A conveyor's drive box has two parallel side plates with inner faces 368 mm apart, and between them a guide pulley turns on two 6204 bearings (20 mm bore, 14 mm wide) whose outer faces are 352 mm apart, centred. This part carries the pulley without turning, keeps the plates at their distance, and must drop out between them for a belt change, once an M8 screw has been drawn at each end. Each screw comes through an eccentric cam, which turns in a 14.2 mm hole in its plate to skew the pulley, and whose 18 mm hexagon head bears on the plate's outer face. The screw sits 1.5 mm off the hole's centre and reaches 16 mm past the inner face; standard 20 mm shaft circlips hold the bearings, the belt presses with up to 1.1 kN, and 200 are needed a year.

To drop out between the plates, the spindle can't enter them. It is 368 long, and its 19.9 ends bear on the plates' inner faces around the 14.2 holes. With the cams' 1.5 offset and the ends' 0.5 chamfer, a nominal 0.85 of flat is left at the narrowest. M8 threads 20 deep take the screws' 16 and pull the plates against it, so it also ties the box together.

It is turned from C45 bar and zinc plated, with the fits masked. The middle is 25 thick, which gives each bearing a shoulder with 0.3 of float. The seats are 19.985, so the inner rings slide on, and 1.3 wide grooves at the bearings' outer faces take the circlips.

Each end carries 550 N, 15 from the plate to the bearing's middle. That is 8.3 N m, or about 11 MPa at the 20 seat.

CAD program (CadQuery, mm):

```python
"""Snub spindle."""

import cadquery as cq

FACE = 352
HALF = 184
CORE = {5: 4.2, 6: 5, 8: 6.8}
SPINDLE_D = 25
SEAT_D = 20
END_D = 19.9
BEARING_W = 14
GROOVE_D, GROOVE_W = 19, 1.3  # DIN 471
SPINDLE_SEAT = SEAT_D - 0.015
SHOULDER, BREAK, FLOAT = FACE / 2 - BEARING_W, 0.5, 0.3
SNUB_THREAD = 20


def turned(*points):
    """A piece of this half section (radius, z)."""
    return cq.Workplane("XZ").polyline(points).close().revolve(360, (0, 0, 0), (0, 1, 0))


def blind_thread(d, deep):
    """A tapped hole from z = 0 down, with its drill's run-on and point."""
    core = CORE[d] / 2
    return turned((0, 0), (0, -deep - 4 - 0.6 * core), (core, -deep - 4), (core, -deep), (d / 2, -deep), (d / 2, 0))


def mirrored(half):
    return half + [(r, -z) for r, z in reversed(half)]


def spindle(end):
    r, seat, tip, groove = SPINDLE_D / 2, SPINDLE_SEAT / 2, END_D / 2, FACE / 2
    return turned(*mirrored([(0, end), (tip - BREAK, end), (tip, end - BREAK), (tip, groove + GROOVE_W), (GROOVE_D / 2, groove + GROOVE_W),
                             (GROOVE_D / 2, groove), (seat, groove), (seat, SHOULDER - FLOAT), (r, SHOULDER - FLOAT)]))


thread = blind_thread(8, SNUB_THREAD).translate((0, 0, HALF))

result = spindle(HALF).cut(thread).cut(thread.mirror("XY"))
```
